A washing drone's frame has a beam across each end, between two corner blocks. Datum: the beam's centre; x across the aircraft, z up.

- The corners' shoulders stand at x ±140. From each, a spigot 20.7 mm wide, 55.7 mm high and 46 mm long enters the beam.
- Upright M6 bolts pass beam and spigot at x ±104 and ±130.
- Plates lie on its bottom and, at the front, on its top, flush with the corners at z ±30.
- At the rear, the battery connector sits on the face toward the bay, 12.5 mm from the centre. Its two M5 bolts pass right through at x ±56, z 13, each with an 8 mm sleeve.
- Peak lift bends the beam with 330 N m in its upright plane.
- Wet outdoor use; 600 a year, front and rear alike.

The spigots and the flush plates call for a 60 mm high box. I take 25 x 60 x 2 mm tube in 6061-T6, sawn to 280 mm and drilled in a jig. It leaves 0.15 mm on each side of the spigots for adhesive.

Its section modulus is about 4,760 mm³, so 330 N m gives 69 MPa. At the inner bolt holes, which cut both flanges, it rises to about 82 MPa. That leaves room for the stress peak at a hole's edge.

The M6 bolts clamp over the spigots, so they can't crush the tube. The connector's bolts cross the hollow middle. Their holes are therefore 5.5 mm in the wall toward the connector and 8.2 mm in the far wall: the sleeve goes in from behind and stands on the near wall. One drilling pattern serves both ends, and the front beam simply leaves these holes unused.

The part in build123d (millimetres):

```python
"""Cross beam."""

from build123d import *

CLEAR = {3: 3.4, 4: 4.5, 5: 5.5, 6: 6.6, 8: 9}
FRAME_Z, BOX_H, BOX_W, BOX_WALL = 775, 60, 25, 2
BEAM_END = 140
SPIGOT_BOLTS = (10, 36)
CONNECTOR_SCREWS = 112
CONNECTOR_SCREW_Z = 788
CRUSH_SLEEVE_D = 8


def both(points):
    """Each point and its mirror image in x."""
    return [(side * x, *rest) for x, *rest in points for side in (-1, 1)]


def box_tube(length, w, h, wall):
    """A box section along X, w across and h high."""
    with BuildPart() as part:
        with BuildSketch(Plane.YZ):
            RectangleRounded(w, h, wall / 2)
            Rectangle(w - 2 * wall, h - 2 * wall, mode=Mode.SUBTRACT)
        extrude(amount=length / 2, both=True)
    return part.part


with BuildPart() as part:
    add(box_tube(2 * BEAM_END, BOX_W, BOX_H, BOX_WALL))
    with Locations(both([(BEAM_END - x, 0) for x in SPIGOT_BOLTS])):
        Hole(CLEAR[6] / 2)
    for d, wall in ((CLEAR[5], 1), (CRUSH_SLEEVE_D + 0.2, -1)):  # the connector's bolts, and their sleeves in the back wall
        with BuildSketch(Plane.XZ):
            with Locations(both([(CONNECTOR_SCREWS / 2, CONNECTOR_SCREW_Z - FRAME_Z)])):
                Circle(d / 2)
        extrude(amount=wall * BOX_W, mode=Mode.SUBTRACT)

result = part.part
```
